A clockwork walking toy needs a base that carries its motor, closes the body below and lets two legs through. Datum: x from the centre plane, y backward from the body's middle, z from the floor.

- Motor: two upright plates, x 5.2 to 5.7 on each side, standing at z 20.23. Each has 3 mm wide tabs at y −9 and 8 that fold inward underneath.
- Legs: x 6.7 to 13.2 on each side, sweeping y ±10.5 here. At assembly a thigh reaching y −15 must pass up through. A leg tugged outward must be stopped.
- Body wrap: outer faces at y −17.97 and 15.22, ends at x ±18.47, lower edge at z 20.23. Slots 1.45 × 2.8 at x ±15.69, z 23.6; an 8 mm tongue at the middle of each lower edge.
- Side panels end at x ±19.1, z 27.
- Whole toy under 100 g; 20,000 yearly.

The toy weighs under 1 N, so 0.23 mm steel carries it if it is folded into a channel. A tugged leg loads it harder: 10 N at the middle of a window's outer edge bends the strip beside it, 5.2 mm wide and 27.6 mm long, to 67 MPa even without the wall's help, and this steel yields at 140 MPa or more. It is pierced, blanked and folded in dies, then tinned and lacquered.

The channel is 38 mm wide, so its walls pass inside the side panels, and they rise to z 28 to overlap them. At each corner the wall turns in as a flange that laps over the wrap, with a 2.4 mm tab for the wrap's slot.

Two windows run from x 5.7 to 13.8 and y −16.3 to 11.3. The inner edge is flush with the motor plates, which therefore stand on the strip between the windows. The outer edge is 0.6 mm from the leg and stops it when it is pulled. The extra length in front passes the thigh. Notches beside the windows take the motor's tabs, and shallow ones at the floor's ends take the wrap's tongues.

The part in CadQuery (millimetres):

```python
"""Skirt. A channel under the body. Its floor carries the motor and lets the legs through"""

import math
import cadquery as cq

TIN, TIN_R = 0.23, 0.2  # thickness, inner bend radius
PLATE_R = 0.3
RELIEF = 0.2  # the flanges stop this far below the side panels
TAB_W = 2.4
BODY_D = 36.5
BODY_Z0 = 27
SIDE_TAB_L = 1.1
SKIRT_W, SKIRT_BACK, SKIRT_Z0, SKIRT_Z1 = 38, 15.5, 20, 28
SKIRT_FLANGE, SKIRT_TAB_X, SKIRT_TAB_Z, FLOOR_TAB_W = 2.2, 16.1, 23.6, 8
LEG_WINDOW_X, LEG_WINDOW_Y = (5.7, 13.8), (-16.3, 11.3)  # its outer edge stops a leg that is pulled sideways
FRAME_X = 5.2
FRAME_TAB_YS = (-9, 8)
TONGUE_W = 3


def outline(corners):
    """A polygon whose corners may carry a radius: (x, y) or (x, y, r)."""
    points = [c[:2] for c in corners]
    sketch = cq.Sketch().polygon([*points, points[0]])
    for c in corners:
        if len(c) > 2:
            nearest = cq.selectors.NearestToPointSelector((c[0], c[1], 0))
            sketch = sketch.reset().vertices(nearest).fillet(c[2])
    return sketch.reset()


def slot(at, width, height, radius=TIN_R):
    """A cutter for a rounded opening in the floor."""
    return cq.Workplane("XY").box(width, height, 2).edges("|Z").fillet(radius).translate((*at, floor))


def fold(plane, path, start, end, t=TIN, r=TIN_R):
    """A strip of sheet whose middle runs along the path, with a bend at each corner."""
    points = [cq.Vector(*p) for p in path]
    ways = [(b - a).normalized() for a, b in zip(points, points[1:])]
    left, right = [], []
    for point, a, b in zip(points, [ways[0], *ways], [*ways, ways[-1]]):
        mitre = cq.Vector(-a.y - b.y, a.x + b.x) * (t / 2 / (1 + a.dot(b)))
        turn = a.cross(b).z
        for row, side in ((left, 1), (right, -1)):
            corner = point + mitre * side
            row.append((corner.x, corner.y) + ((r if turn * side > 0 else r + t,) if abs(turn) > 1e-6 else ()))
    profile = outline(right + left[::-1])
    return cq.Workplane(plane).workplane(offset=start).placeSketch(profile).extrude(end - start)


def tab(plane, path, middle, width, closed, t=TIN, r=TIN_R):
    """A strip whose last, square bend is only closed at assembly."""
    if not closed:
        a, b, c = (cq.Vector(*p) for p in path[-3:])
        tip = b + (b - a).normalized() * ((c - b).Length - (2 - math.pi / 2) * (r + t / 2))
        path = [*path[:-2], (tip.x, tip.y)]
    return fold(plane, path, middle - width / 2, middle + width / 2, t, r)


closed = True

wall, floor, bend = SKIRT_W / 2 - TIN / 2, SKIRT_Z0 + TIN / 2, TIN + TIN_R
front, back = bend - BODY_D / 2, SKIRT_BACK - bend

skirt = fold("XZ", [(-wall, SKIRT_Z1), (-wall, floor), (wall, floor), (wall, SKIRT_Z1)], -back, -front)
for side in (-1, 1):
    for y, outward in ((front, -1), (back, 1)):
        lap = y + outward * (bend - TIN / 2)
        reach = side * (SKIRT_W / 2 - SKIRT_FLANGE)
        path = [(side * wall, y - outward), (side * wall, lap), (reach, lap)]
        skirt = skirt.union(fold("XY", path, SKIRT_Z0 + 0.8, BODY_Z0 - RELIEF))
        path = [(reach + side * 0.5, lap), (side * SKIRT_TAB_X, lap), (side * SKIRT_TAB_X, lap - outward * SIDE_TAB_L)]
        skirt = skirt.union(tab("XY", path, SKIRT_TAB_Z, TAB_W, closed))
    window = slot(
        (side * sum(LEG_WINDOW_X) / 2, sum(LEG_WINDOW_Y) / 2),
        LEG_WINDOW_X[1] - LEG_WINDOW_X[0],
        LEG_WINDOW_Y[1] - LEG_WINDOW_Y[0],
        0.8,
    )
    skirt = skirt.cut(window)
    for y in FRAME_TAB_YS:  # notches for the motor's tabs
        skirt = skirt.cut(slot((side * (FRAME_X - PLATE_R + 1), y), 2, TONGUE_W + 0.3))
for y in (front, back):
    skirt = skirt.cut(slot((0, y), FLOOR_TAB_W + 0.6, 0.6))

result = skirt
```
